Under the membrane of an electrolyser cell, hydrogen collects in a porous pad. A loose inner frame is needed round the pad, to back the cell's seal from inside and lead the gas out. Positions are from the stack's axis, x right, y back, in mm.

- The outer frame's opening is 53.7 × 58.2, with an ear of radius 5.35 about (0, -34.5) and a lobe of radius 3.35 about (4, 30).
- The seal needs a groove 1.7 wide all along that opening; nothing may project into it.
- Pad and felt inside are 46 × 50 and must be centred.
- A flat plate lies below. The membrane's seat is 0.8 above it, and the part may stand no higher.
- The hydrogen manifold, 3.5 in diameter, is at (0, -34.5). An O-ring of 5.6 mean diameter presses down round it through the membrane, and needs unbroken support.
- 19 L/h of hydrogen (0 °C, 1 atm) at 0 to 25 bar; wet, up to 75 °C.
- 6,800 a year.

The liner's outer wall follows the frame's opening 1.7 mm inside it, which completes the seal's groove. Its window is 46.4 × 50.4 mm and centres pad and felt with 0.2 mm of play all round. The liner is 0.8 mm thick, level with the membrane's seat.

Two vents, 1.2 mm wide and 0.2 mm deep, lead from the window to the manifold. They are in the lower face, so the O-ring presses on a smooth upper one, with 0.6 mm of material over the vents. Two narrow vents leave a rib between them under the ring, which one wide vent wouldn't. 

The off-centre lobe lets the liner in one way up only, with its vents towards the plate.

At 6,800 a year I mould it, in PEEK, which stands hot water and hydrogen. Each long side has a gate in a scallop 0.6 mm deep, so the clipped stub stays out of the groove. The side is still 1.35 mm wide there.

The part in CadQuery (millimetres):

```python
"""Cathode liner. The inner wall of the cathode seal's groove. Level with the membrane's seat, it centres felt and pad, and backs the gas O-ring over its vents."""

import cadquery as cq

CATHODE_FRAME_T = 0.95
REBATE_DEPTH = 0.15
LINER_T = CATHODE_FRAME_T - REBATE_DEPTH  # gauged to stand no higher than the membrane's seat, which is a rebate in the outer frame
ACTIVE, CATHODE_PLAY = (46, 50), 0.2  # 23 cm2: catalysts, cathode felt and pad; their play all round
INLAY_R = 0.4
WAY_OUT = 34.5
GAS_WAY_D = 3.5
VENTS, VENT_PITCH, VENT_W, VENT_DEPTH = 2, 2, 1.2, 0.2  # hydrogen, from the pad to its manifold
LOOP_DEPTH, LOOP_R = 56.5, 3
CATHODE_LOOP = (52, LOOP_DEPTH)
GAS_EAR_R = 4.5
LOBE_OUT, LOBE_ASIDE, LOBE_R = 30, 4, 2.5  # keys the cathode liner, so that its vents face the plate
SCALLOP_R, SCALLOP_DEPTH = 6, 0.6  # in each long side of the liner: the stub of its gate stays out of the seal's groove
SEAL_BLEND = 1.2
GROOVE_W = 1.7
ROOT_R = 0.3

GAS_WAY = (0, -WAY_OUT)


def oblong(size, radius, grow=0):
    """A rounded rectangle, grown all round, as thick as the liner."""
    return (
        cq.Workplane("XY")
        .rect(size[0] + 2 * grow, size[1] + 2 * grow)
        .extrude(LINER_T)
        .edges("|Z")
        .fillet(radius + grow)
    )


def ear(x, y, radius):
    """A slot from the middle of the window out to a round end at this place."""
    return (
        cq.Workplane("XY")
        .center(x, y / 2)
        .slot2D(abs(y) + 2 * radius, 2 * radius, 90)
        .extrude(LINER_T)
    )


def cathode_room(grow):
    """What the seal's centre line encloses, grown all round: a loop round the window, with an ear at the gas way and a lobe."""
    roots = cq.selectors.BoxSelector(
        (-CATHODE_LOOP[0] / 4, -LOOP_DEPTH / 2, -1),
        (CATHODE_LOOP[0] / 4, LOOP_DEPTH / 2, LINER_T + 1),
    )
    return (
        oblong(CATHODE_LOOP, LOOP_R, grow)
        .union(ear(*GAS_WAY, GAS_EAR_R + grow))
        .union(ear(LOBE_ASIDE, LOBE_OUT, LOBE_R + grow))
        .edges("|Z")
        .edges(roots)
        .fillet(max(SEAL_BLEND - grow, ROOT_R))
    )


liner = cathode_room(-GROOVE_W / 2).cut(oblong(ACTIVE, INLAY_R, CATHODE_PLAY))

gas_way = cq.Workplane("XY").center(*GAS_WAY).circle(GAS_WAY_D / 2).extrude(LINER_T)

scallop_out = (CATHODE_LOOP[0] - GROOVE_W) / 2 + SCALLOP_R - SCALLOP_DEPTH
scallops = (  # for the gates
    cq.Workplane("XY")
    .pushPoints([(scallop_out, 0), (-scallop_out, 0)])
    .circle(SCALLOP_R)
    .extrude(LINER_T)
)

vents = (
    cq.Workplane("XY")
    .center(0, -WAY_OUT / 2)
    .rarray(VENT_PITCH, 1, VENTS, 1)
    .rect(VENT_W, WAY_OUT)
    .extrude(VENT_DEPTH)
)

result = liner.cut(gas_way).cut(scallops).cut(vents)
```
